The floor of a bench's cupboard is made of loose-spaced planks. The two in the middle have to make way for a block that carries the door catches. One design must serve both, one of them turned over. Positions are from the plank's front end and its edge nearest the middle.

- Length 450 mm, between the front frame and the back.
- It rests on battens at 0 to 33 mm and 417 to 450 mm from the front. Its top is 10 mm above them.
- The two planks lie 2 mm apart, and the next plank begins 95 mm from the inner edge.
- The block has square corners. It covers the first 64 mm of width and 18 mm of length.
- Load: half of a 300 N bag of compost.
- Wet soil; water must drain.
- 6,000 a year.

A plank 93 mm wide leaves a 2 mm gap to the next, for drainage and swelling. At 10 mm thick, 150 N spread over the 384 mm between battens gives 7,200 Nmm and 4.6 N/mm², with about 1.4 mm of sag. Spruce does this cheaply.

The front inner corner is notched 65.5 x 19.5 mm, 1.5 mm more than the block each way. The router leaves a 3.5 mm radius in the notch, and with that play the block's square corner clears it by about 0.7 mm. With only 0.5 mm of play it would foul.

A tongue 27.5 mm wide remains beside the block, enough for a nail into the front batten. Behind the notch, 13.5 mm of batten still supports the plank's full width.

Both faces are plain, so the second plank is simply the first turned over.

The part in CadQuery (millimetres):

```python
"""Floor middle plank. The origin is the middle of its top face; the front end is at -Y, the edge nearest the middle at -X."""

import cadquery as cq

DEPTH = 495
T = 20
OVERHANG = 2.5
REAR_Y = DEPTH - 2 * OVERHANG
BACK_IN = REAR_Y - T
SEAM = 2
PLANK_T = 10
WIDE = 93
FLOOR_L = BACK_IN - T
NOTCH_PLAY, NOTCH_R = 1.5, 3.5
BLOCK_L, BLOCK_W = 130, 18  # one block carries each pair of catches

across = (BLOCK_L - SEAM) / 2 + NOTCH_PLAY
along = BLOCK_W + NOTCH_PLAY

notch = (
    cq.Workplane("XY")
    .center(-WIDE / 2, -FLOOR_L / 2)
    .rect(2 * across, 2 * along)
    .extrude(-PLANK_T)
    .edges("|Z")
    .fillet(NOTCH_R)
)

result = cq.Workplane("XY").rect(WIDE, FLOOR_L).extrude(-PLANK_T).cut(notch)
```
